Fine dirt clings to a pool floor, and suction alone leaves it there. Design the brush that loosens it just beside a cleaning robot's inlet; the robot has two, so 120,000 a year. It mounts on a flat underside, 14 mm over the floor when the robot is level. On a forward run the robot rocks onto its front wheel, which brings the underside down to 13.5 mm at the front brush and up to 14.5 mm at the rear one. There are two blind holes there, 2.8 mm across and 120 mm apart, square to the direction of travel. From the line through them there is 7 mm of room toward the inlet's lip and 9 mm the other way. The inlet is 90 mm wide, centred between the holes. The robot is pushed by only 2.6 N and must not be lifted off its wheels, so both brushes together may press on the floor with 0.5 N at most. It travels both ways, in chlorinated water, over tiles and liner.

The pressing force decides this part. Stiff nylon tufts would carry the robot, so I mould bristles and back in one piece from TPE of 50 Shore A.

Each bristle is 0.8 mm at its tip, thickens to 1.2 mm at its root for draft, and is 11.9 mm long. With the robot level, the tips reach 0.3 mm below the floor line, so they touch and bend a little. I estimate 0.15 N for the whole brush, to be tested; two stay well under 0.5 N.

On a forward run these bristles are too short: the rear brush rises by 0.5 mm, and its tips hang 0.2 mm clear of the floor. Before the brush is made, they must grow by 0.5 mm, to 12.4 mm. The rear tips then reach 0.3 mm below the floor line and the front ones 1.3 mm. A bristle that has already buckled presses hardly harder when it bends further, so my estimate stands, but the test must go to 1.3 mm.

There are 42 bristles in two rows at 5 mm pitch. The rows are staggered by half a pitch, so the tracks lie 2.5 mm apart, and they cover slightly more than the inlet's 90 mm. Round bristles bend alike in both directions of travel.

The back is 12 × 132 mm and 2.4 mm thick, inside the room on both sides. Two 3.9 mm holes take 3.5 mm screws into the shell. One moulding needs no tufting and has no wire to rust.

CAD program (build123d, mm):

```python
"""Brush."""

import math
from build123d import *

FLOOR = 14  # underside of the lower shell
BRUSH_SCREW_Y = 60
BRUSH_BACK = (12, 132, 2.4)
BRISTLES = 21
BRISTLE_PITCH = 5
BRISTLE_D, BRISTLE_Z = 0.8, -0.3  # with the robot level, the floor bends the tips; of 50 Shore A, one brush's bristles together bear only about 0.15 N
CLEAR_M = 3.9


def post(d, z0, z1, draft=0.7):
    """A round boss or core pin: d across at z1, growing toward its root at z0."""
    root = d / 2 + abs(z1 - z0) * math.tan(math.radians(draft))
    return Solid.make_cone(root, d / 2, abs(z1 - z0), Plane((0, 0, z0), x_dir=(1, 0, 0), z_dir=(0, 0, z1 - z0)))


with BuildPart() as brush:
    with BuildSketch():
        RectangleRounded(*BRUSH_BACK[:2], 3)
        with GridLocations(0, 2 * BRUSH_SCREW_Y, 1, 2):
            Circle(CLEAR_M / 2, mode=Mode.SUBTRACT)
    extrude(amount=-BRUSH_BACK[2])
    for j in (-1, 1):  # two staggered rows
        with Locations((j * 2.4, j * BRISTLE_PITCH / 4)):
            with GridLocations(0, BRISTLE_PITCH, 1, BRISTLES):
                add(post(BRISTLE_D, -BRUSH_BACK[2], BRISTLE_Z - FLOOR, 1))

result = brush.part
```
